Inside the mill, where the flared skirt ends and the steeper tower laps over it, we need one piece that ties the two eight-sided walls together and keeps the tower in shape.

Take the skirt's top edge as level zero and the tower's axis as centre. The skirt's eight tabs rise from there, 14 mm wide and 2 mm thick, leaning inward 22 degrees, 50.5 mm out at 1 mm up; their heads catch behind a 2 mm plate. The tower's inner face is 55.6 mm out at level zero and leans inward 11.5 degrees. The wall is 2 mm thick, its inside corners are rounded to 2.5 mm, and each face has a level slot 11.1 mm wide and 2.2 mm high, starting at level zero.

A knock of 0.9 N can come 96 mm higher up. The tower is wrapped round this piece by hand, with a finger inside. One per kit, 20,000 a year, no glue.

A flat octagon can serve both walls: slots for the skirt, tabs for the tower. It is 2 mm foam board, cut in one stroke, so slots and tabs stay true to each other.

The edge lies 55.2 mm from the axis, where the tower's inner face is at the plate's upper side, so the faces fold against it. Corners rounded to 3 mm clear the tower's folds. Eight tabs, 11.5 mm wide for 11.1 mm slots, pass through the wall and stand about 1 mm proud.

The skirt's tabs take 3.0 mm in a level plate. Their slots are 13.6 x 2.4 mm, so the foam pinches them and the heads catch above. The knock lifts with 0.9 x 96 / 50 = 1.7 N, shared among them.

A 70 mm hole admits a finger and leaves 14 mm of board inside the slots. Outside them 3.5 mm remains.

The model, in FreeCAD:

```python
"""Former."""

import FreeCAD as App
import Part
from FreeCAD import Vector
from math import cos, radians, sin, tan

T = 2
TAB = 11.5
WIDE_TAB = 14
TIP_R = 0.6  # leads a tab in
END_GRIP = 0.4  # a slot is this much shorter than its tab
LEAN_GRIP = 0.6  # a slot is this much narrower than a leaning tab's passage
OCTANT = radians(22.5)


class Ring:
    """An eight-sided wall; `half` is half its width across flats at its foot."""

    def __init__(self, height, half, lean):
        self.height, self.half = height, half
        self.angle = radians(lean)
        self.foot = T * tan(self.angle)  # lower edge of a face, measured up its slope
        self.passage = self.slant(T) + self.foot  # of a leaning tab through a level plate, across and along the tab

    def slant(self, h):
        return h / cos(self.angle)

    def outside(self, h):
        return self.half - h * tan(self.angle)

    def inside(self, h):
        return self.outside(h) - self.slant(T)


FORMER_HOLE = 70
SKIRT = Ring(height=62, half=77, lean=22)
FORMER_PROUD = 1
FORMER_R = 3
TOWER_LAP, LAP_GAP = 16.5, 0.3  # the skirt runs on inside the tower, clear of it, up to the former
TOWER_LEAN = 11.5
TOWER_HALF = SKIRT.outside(SKIRT.height - TOWER_LAP) + LAP_GAP + T / cos(radians(TOWER_LEAN))
TOWER = Ring(height=94, half=TOWER_HALF, lean=TOWER_LEAN)

edge = TOWER.inside(TOWER_LAP + T)
tab_length = TOWER.outside(TOWER_LAP) + FORMER_PROUD - edge


def round_corners(plate, radius):
    """Fillet the upright edges of a plate."""
    upright = [e for e in plate.Edges if abs(e.Vertexes[0].Z - e.Vertexes[-1].Z) > T / 2]
    return plate.makeFillet(radius, upright)


def block(radius, length, width):
    """A block as thick as the plate, centred at `radius` on the X axis."""
    return Part.makeBox(length, width, T, Vector(radius - length / 2, -width / 2, 0))


def around(shape):
    """Eight copies of a shape, one for each side."""
    return [shape.rotated(Vector(0, 0, 0), Vector(0, 0, 1), 45 * i) for i in range(8)]


# Round-cornered tabs, centred on the plate's edges
tabs = around(round_corners(block(edge, 2 * tab_length, TAB), TIP_R))

corner = edge / cos(OCTANT)
points = [
    Vector(corner * cos((2 * i + 1) * OCTANT), corner * sin((2 * i + 1) * OCTANT), 0)
    for i in range(8)
]
octagon = Part.Face(Part.makePolygon(points + points[:1]))
former = round_corners(octagon.extrude(Vector(0, 0, T)), FORMER_R)
former = former.multiFuse(tabs).removeSplitter()
former = former.cut(Part.makeCylinder(FORMER_HOLE / 2, T))

# Slots for the tabs of the skirt
slot = block(
    SKIRT.inside(SKIRT.height + T) + SKIRT.passage / 2,
    SKIRT.passage - LEAN_GRIP,
    WIDE_TAB - END_GRIP,
)
former = former.cut(around(slot))

result = former
Part.show(result)
```
